Please design the shaft that carries two plastic wheels on a car wash pusher. We need 6,000 a year, two per pusher.

One or two steel bars, 38.1 mm wide and 19 mm thick, are centred on its mid-length, the datum, and joined permanently to its round side. A wheel runs on each side, directly against the bar. Its bore is 25.65 to 26.15 mm and 90.5 mm long; beyond that is an 11.1 mm deep recess. Leave 1.6 mm end play and at least 0.2 mm play in the bore.

A 3/8-16 hex cap screw, 19 mm long, with a 2.5 mm washer, retains each wheel. The washer must tighten on the shaft, not on the wheel.

The worst load is 5,320 N on each wheel, acting 55 mm out from the bar's side. Keep a margin of 1.5 on yield. The wheels turn in dirty water and grit.

The smallest bore is 25.65 mm, so 1 in cold-drawn round, 25.4 mm +0/-0.05, keeps 0.2 mm play once zinc plated and is used as drawn. Bending at the bar's side is 5,320 N × 55 mm = 293 N m; over 1,609 mm³ that is 182 MPa. S355 yields at 345 MPa in this size, a margin of 1.9, and welds readily.

Length is 38.1 + 2 × (90.5 + 1.6) = 222.3 mm, so each end face stands 1.6 mm proud of the recess floor and the washer clamps there while the wheel stays free.

A lathe faces each end, adds a 1 mm chamfer to lead the wheel on, and drills and taps 3/8-16. The thread is full for 25.4 mm, tapped to 30.2 and drilled to 34.9 so the tap never bottoms. The 90° countersink opens to 13.5 mm, leaving a flat ring about 5 mm wide for the washer. Some 14.5 mm of screw engages.

The model, in FreeCAD:

```python
"""Rear axle."""

import math

import FreeCAD as App
import Part
from FreeCAD import Vector

IN = 25.4
BAR_W = 1.5 * IN  # runs in the track's slot, and spaces the wheels
WHEEL_L = 4 * IN  # pusher wheel
WHEEL_RECESS = 7 / 16 * IN
END_PLAY = IN / 16  # of each wheel, with its washer tight on the axle's end
REAR_D = 1 * IN  # seat for pusher wheels of 1 in nominal bore
REAR_L = BAR_W + 2 * (WHEEL_L - WHEEL_RECESS + END_PLAY)
END_CHAMFER = 1  # leads the wheel on
REAR_MOUTH = 13.5
SINK_ANGLE = 90
THREAD_D = 3 / 8 * IN  # 3/8-16 UNC-2B
THREAD_PITCH = IN / 16
THREAD_DEPTH = 1 * IN  # of full thread
TAP_DEPTH = THREAD_DEPTH + 3 * THREAD_PITCH  # with the tap's lead
TAP_DRILL = 5 / 16 * IN
DRILL_DEPTH = TAP_DEPTH + 3 * THREAD_PITCH
DRILL_ANGLE = 140
DRILL_POINT = TAP_DRILL / 2 / math.tan(math.radians(DRILL_ANGLE / 2))
diameter = REAR_D
length = REAR_L
mouth = REAR_MOUTH

piece = Part.makeCylinder(diameter / 2, length, Vector(-length / 2, 0, 0), Vector(1, 0, 0))
piece = piece.makeChamfer(END_CHAMFER, [e for e in piece.Edges if isinstance(e.Curve, Part.Circle)])

sink_depth = mouth / 2 / math.tan(math.radians(SINK_ANGLE / 2))
for side in (-1, 1):
    end = Vector(side * length / 2, 0, 0)
    inward = Vector(-side, 0, 0)
    piece = piece.cut(Part.makeCylinder(TAP_DRILL / 2, DRILL_DEPTH, end, inward))
    piece = piece.cut(Part.makeCylinder(THREAD_D / 2, TAP_DEPTH, end, inward))
    piece = piece.cut(Part.makeCone(mouth / 2, 0, sink_depth, end, inward))
    piece = piece.cut(Part.makeCone(TAP_DRILL / 2, 0, DRILL_POINT, end + inward * DRILL_DEPTH, inward))

result = piece
Part.show(result)
```
